A reducer with a hollow output drives a chain sprocket beside it, and this shaft links them. The reducer's hub is 112 mm long, with an 8 mm keyway and a 28 mm bore, chamfered by 1.3 mm at its ends. The sprocket's taper bush has a 30 mm bore, also with an 8 mm keyway, and is 25 mm long; its inner end must stand 40.4 mm outside the hub's face. The chain pulls with up to 4 kN, 46 mm from that face, at a torque of 185 N m. The shaft turns at 100 rpm in both directions. It goes in from the sprocket's side, and passes 40 mm openings in two sheets. A guard's cover leaves 77.5 mm outside the hub's face. Order quantity is 100 a year.

The worst place is where the shaft leaves the reducer. There the chain bends it with 4,000 × 46 = 184 N m; on 28 mm that is 85 MPa, with 43 MPa of torsion on top. The load turns round with every revolution, so I use quenched and tempered 42CrMo4 and a 1.2 mm fillet at the shoulder, and keep the keyseat away from it.

A 35 mm collar stops against the hub's outer face, and a circlip groove at the far end holds the shaft in. The collar tapers to a 32 mm neck, stiffer than the seats. Its end is a 1 mm shoulder that places the bush.

In the reducer a 70 mm key sees 13,200 / (3 × 62) = 71 MPa. The sprocket's end has a 32 mm keyseat in line with it, so both are milled in one setting. The shaft is turned between centres, 191 mm long, and ends 3.5 mm short of the cover.

The model, in build123d:

```python
"""Output shaft, along z with the sprocket's end at the top. The outer face of the reducer's hub lies at z = 82; names in _U are places along z."""

import math
from build123d import *

SHAFT_D = 30
SHAFT_PLAY = 0.02
COLLAR_D = 40
COLLAR_L = 6
KEY = (8, 7, 4, 3.3)
CHAIN_KEY_L = 32
REDUCER_KEY_L = 70
OUTPUT_CLIP = (26.6, 1.6, 1.5, 3.2, 4.7)  # DIN 471 28
SHAFT_END_U, SHAFT_CENTRE_D = 156, 8
CHAIN_HUB_U = 122.4
CHAIN_KEY_U = CHAIN_HUB_U + 0.2 + CHAIN_KEY_L / 2
REDUCER_U = 26
REDUCER_HUB_L = 112
REDUCER_BORE = 28
OUTPUT_COLLAR_U, OUTPUT_COLLAR_D, OUTPUT_NECK_D, OUTPUT_FILLET = REDUCER_U + REDUCER_HUB_L / 2, 35, 32, 1.2
OUTPUT_CLIP_U = REDUCER_U - REDUCER_HUB_L / 2
OUTPUT_END_U = OUTPUT_CLIP_U - 5
ON_FLOOR = (Align.CENTER, Align.CENTER, Align.MIN)


def half_section(points):
    """The half section of a turned piece, from (radius, z) corners."""
    with BuildSketch(Plane.XZ) as section:
        with BuildLine():
            Polyline(*points, close=True)
        make_face()
    return section.sketch


def keyseat(shaft_d, z, length, key):
    """The floor of a keyseat on the +x side of a shaft along z."""
    with BuildSketch(Plane.YZ.offset(shaft_d / 2 - key[2])) as seat:
        with Locations((0, z)):
            SlotOverall(length, key[0], rotation=90)
    return seat.sketch


def sleeve(outside, bore, length):
    with BuildPart() as piece:
        Cylinder(outside / 2, length, align=ON_FLOOR)
        Cylinder(bore / 2, length, align=ON_FLOOR, mode=Mode.SUBTRACT)
    return piece.part


SLIP_R = (SHAFT_D - SHAFT_PLAY) / 2
REDUCER_SEAT_R = (REDUCER_BORE - SHAFT_PLAY) / 2
CHAIN_END = [(SLIP_R, SHAFT_END_U - 1), (SLIP_R - 1, SHAFT_END_U)]
OUTPUT_SHAFT_INNER = [(REDUCER_SEAT_R - 1, OUTPUT_END_U), (REDUCER_SEAT_R, OUTPUT_END_U + 1), (REDUCER_SEAT_R, OUTPUT_COLLAR_U),
                      (OUTPUT_COLLAR_D / 2, OUTPUT_COLLAR_U)]
OUTPUT_SHAFT_OUTER = [(OUTPUT_COLLAR_D / 2, OUTPUT_COLLAR_U + COLLAR_L - 3), (OUTPUT_NECK_D / 2, OUTPUT_COLLAR_U + COLLAR_L),
                      (OUTPUT_NECK_D / 2, CHAIN_HUB_U), (SLIP_R, CHAIN_HUB_U), *CHAIN_END]
CHAIN_KEYSEAT = (SHAFT_D, CHAIN_KEY_U, CHAIN_KEY_L, KEY)
OUTPUT_KEYSEATS = [(REDUCER_BORE, REDUCER_U, REDUCER_KEY_L, KEY), CHAIN_KEYSEAT]


def keyed_shaft(profile, keyseats, clip, groove_z):
    """Along z: a centre hole at each end, keyseats and a circlip groove."""
    start, centre = profile[0][1], SHAFT_CENTRE_D / 2
    deep = centre * math.sqrt(3)
    with BuildPart() as shaft:
        revolve(half_section([(0, start + deep), (centre, start), *profile, (centre, SHAFT_END_U), (0, SHAFT_END_U - deep)]), Axis.Z)
        with Locations((0, 0, groove_z)):
            add(sleeve(2 * COLLAR_D, clip[0], clip[1]), mode=Mode.SUBTRACT)
        for seat in keyseats:
            extrude(keyseat(*seat), COLLAR_D, mode=Mode.SUBTRACT)
    return shaft.part


with BuildPart() as shaft:
    add(keyed_shaft(OUTPUT_SHAFT_INNER + OUTPUT_SHAFT_OUTER, OUTPUT_KEYSEATS, OUTPUT_CLIP, OUTPUT_CLIP_U - OUTPUT_CLIP[1]))
    shoulder = shaft.edges().filter_by(GeomType.CIRCLE).filter_by_position(Axis.Z, OUTPUT_COLLAR_U - 0.1, OUTPUT_COLLAR_U + 0.1)
    fillet(shoulder.sort_by(SortBy.RADIUS)[0], OUTPUT_FILLET)

result = shaft.part
```
